On the side of a toy robot's head stands a thin aerial that needs a coloured end.

- The aerial is a pen-drawn PETG stem, 1.7 mm wide and 1.7 mm thick, flat at the back and rounded at the front. Its end is cut square, and that end is the datum.
- The tip continues the stem's line, and its back lies flush with the stem's.
- Fingers run into it, so it must be blunt and clearly thicker than the stem.
- It should add next to no weight, since the stem bends easily.
- It is joined by hand with a 3D pen.
- One a set, 5,000 a year.

A small blob of PETG, drawn with the pen, welds to the stem and needs no tool.

It is 2.9 mm wide and 2.2 mm high, against 1.7 mm for the stem, so it reads as a separate knob. It is 3.9 mm long, which keeps it to a few hundredths of a gram.

The root is cut flat. There it is about 2.2 mm wide and 1.9 mm high, so it covers the whole end of the stem and leaves a narrow step for the weld. The back is flat and lines up with the stem's back. Everywhere else the upper edge is rounded to 1.24 mm, and the outline is round at its far end, so a finger from the front or from above meets a blunt knob. The rim of the flat back is drawn square, though, and a finger can reach it from behind. It must be rounded to about 0.3 mm with the pen's hot nozzle before the tip is welded on.

The model, in FreeCAD:

```python
"""Ear aerial tip."""

import math
import FreeCAD as App
import Part
from FreeCAD import Vector

BEAD_GAP = 0.1
DOT = (3.1, 2.2)
REACH = 100  # larger than any piece to be trimmed


def top_edges(shape):
    top = max(e.CenterOfMass.z for e in shape.Edges)
    return [e for e in shape.Edges if e.CenterOfMass.z > top - 1e-4]


def rounded_outline(corners):
    """A polygon through corners (x, y, radius)."""
    points = [Vector(x, y, 0) for x, y, _ in corners]
    arcs = []
    for i, (_, _, radius) in enumerate(corners):
        corner = points[i]
        back = (points[i - 1] - corner).normalize()
        ahead = (points[(i + 1) % len(points)] - corner).normalize()
        half = back.getAngle(ahead) / 2
        setback = radius / math.tan(half)
        middle = corner + (back + ahead).normalize() * (radius / math.sin(half) - radius)
        arcs.append((corner + back * setback, middle, corner + ahead * setback))
    edges = []
    for i, (start, middle, end) in enumerate(arcs):
        edges.append(Part.LineSegment(arcs[i - 1][2], start).toShape())
        edges.append(Part.Arc(start, middle, end).toShape())
    return Part.Face(Part.Wire(edges))


def box(size, at, radius):
    """The corners (x, y, radius) of a rectangle, anticlockwise."""
    return [(at[0] + i * size[0] / 2, at[1] + j * size[1] / 2, radius) for i, j in ((-1, -1), (1, -1), (1, 1), (-1, 1))]


def oval(size, at=(0, 0)):
    return box(size, at, min(size) / 2 - BEAD_GAP)


def raised(outline, height, radius):
    """An outline laid down to this height, its upper edges run round."""
    bead = outline.extrude(Vector(0, 0, height))
    return bead.makeFillet(radius, top_edges(bead))


def trimmed(piece, *planes):
    """A piece cut square where it is welded on: each plane as a point and the bearing in which the piece stays."""
    for at, way in planes:
        kept = Part.makeBox(REACH, 2 * REACH, 2 * REACH, Vector(0, -REACH, -REACH))
        kept.Placement = App.Placement(Vector(*at, 0), App.Rotation(Vector(0, 0, 1), way)) * kept.Placement
        piece = piece.common(kept)
    return piece


result = trimmed(raised(rounded_outline(oval((1.4 * DOT[0], DOT[0] - 2 * BEAD_GAP), (0.55 * DOT[0], 0))), DOT[1], DOT[0] / 2.5), ((0, 0), 0))
Part.show(result)
```
